We need a cover for each end of an air cylinder, 6,000 a year in all. The cylinder's end face is 65 mm square with 6 mm corners cut off, and has a 48 mm bore. Four M5 x 20 socket screws go into threads 15 mm deep, 26 mm from the axis both ways. A 58 x 1.8 mm O-ring makes the joint.

An air hole of 3 mm opens in the end face, 26.5 mm to one side of the axis and 7 mm up. It must breathe freely into the space under the cover. At the end of its stroke the piston's 43 mm skirt comes 4.9 mm past the face.

The space holds up to 8 bar, filled and emptied every cycle. The rooms are damp, and the covers are in plain sight.

At 8 bar the cap is pushed off by 0.8 MPa on a 62.6 mm circle, 2.5 kN, or about 0.6 kN a screw. A thin ribbed shell holds that, so I die cast it in A380 and powder coat the outside.

The cap is 28 mm high, with a roof of about 3.5 mm and side walls of about 4.5 mm. Inside, the room is 56 mm across at its mouth, wide enough to uncover most of the air hole. Four ribs stiffen the roof. They start 7 mm in, which leaves 2.1 mm to the piston's skirt.

The O-ring lies in a groove 1.4 mm deep, a 22% squeeze, and grips the inner wall so that it stays put while the cap is fitted.

Screw seats 7 mm thick let 13 mm of each screw into the housing. Small tapered pockets core out the metal near the corners, where it would otherwise be thick. The outside and the room have draft, and there are no undercuts.

The model, in build123d:

```python
"""End cap."""

from build123d import *

SIDE = 32.5
CORNER = 6
CAP_SCREW_XY = 26
CAP_H, CAP_SEAT, CAP_CONE = 28, 7, ((42.2, 3.5), (29.7, 27))
DIMPLE_D, DIMPLE_H, SCALLOP_R = 16, 4, 5
CAP_WALL, CAP_ROOM_R, CAP_RIBS, CAP_RIB_Z, CAP_CORING = 3.5, 28, 4, 7, (29, 19)
CAP_GROOVE = (58.2, 62.6, 1.4)  # inside, outside, depth; the O-ring grips its inner wall
UP = (Align.CENTER, Align.CENTER, Align.MIN)


def tube(inside, outside, length, z=0):
    with BuildPart() as ring:
        with BuildSketch(Plane.XY.offset(z)):
            Circle(outside / 2)
            Circle(inside / 2, mode=Mode.SUBTRACT)
        extrude(amount=length)
    return ring.part


def actuator_outline():
    with BuildSketch() as outline:
        Rectangle(2 * SIDE, 2 * SIDE)
        chamfer(outline.vertices(), CORNER)
        fillet(outline.vertices(), 2)
    return outline.sketch


(r0, z0), (r1, z1) = CAP_CONE
roof, floor = z1 - CAP_WALL, CAP_H - DIMPLE_H - CAP_WALL
with BuildPart() as room:
    with BuildSketch(Plane.XZ) as section:
        Polygon((0, 0), (CAP_ROOM_R, 0), (CAP_ROOM_R - 0.8, roof), (DIMPLE_D / 2 + CAP_WALL + 1, roof + 1), (DIMPLE_D / 2 + CAP_WALL - 2, floor), (0, floor), align=None)
        fillet([v for v in section.vertices() if v.X > 1 and v.Y > 1], 3)
    revolve(axis=Axis.Z)
    with BuildSketch(Plane.XY.offset(CAP_RIB_Z)):
        with PolarLocations(0, CAP_RIBS // 2, 180 / CAP_RIBS, 180):
            Rectangle(2 * SIDE, 1.6)
    extrude(amount=CAP_H, taper=-2, mode=Mode.SUBTRACT)
    fillet([e for e in room.edges(Select.NEW) if e.center().Z > CAP_RIB_Z + 0.1], 0.8)
with BuildPart() as cap:
    extrude(actuator_outline(), amount=CAP_H, taper=1)
    with BuildSketch(Plane.XZ) as dome:
        with BuildLine():
            Polyline((0, CAP_H), (0, 0), (r0 + 1, 0), (r0, z0), (r1, z1))
            TangentArc((0, CAP_H), (r1, z1), tangent=(1, 0))
        make_face()
        fillet([v for v in dome.vertices() if abs(v.X - r1) < 0.01], 2.5)
        Polygon((0, CAP_H - DIMPLE_H), (DIMPLE_D / 2 - 0.2, CAP_H - DIMPLE_H), (DIMPLE_D / 2, CAP_H + 1), (0, CAP_H + 1), align=None, mode=Mode.SUBTRACT)
        fillet([v for v in dome.vertices() if 1 < v.X < DIMPLE_D], 1)
    revolve(axis=Axis.Z, mode=Mode.INTERSECT)
    add(room.part, mode=Mode.SUBTRACT)
    add(tube(*CAP_GROOVE), mode=Mode.SUBTRACT)
    with PolarLocations(0, 4), GridLocations(0, 2 * CAP_CORING[1], 1, 2), Locations((CAP_CORING[0], 0)):
        Cone(1.8, 1.3, 9, align=UP, mode=Mode.SUBTRACT)
    with GridLocations(2 * CAP_SCREW_XY, 2 * CAP_SCREW_XY, 2, 2):
        Cone(2.7, 2.95, CAP_SEAT, align=UP, mode=Mode.SUBTRACT)
        with Locations((0, 0, CAP_SEAT)):
            Cone(SCALLOP_R - 0.3, SCALLOP_R + 0.5, CAP_H - CAP_SEAT, align=UP, mode=Mode.SUBTRACT)

result = cap.part
```
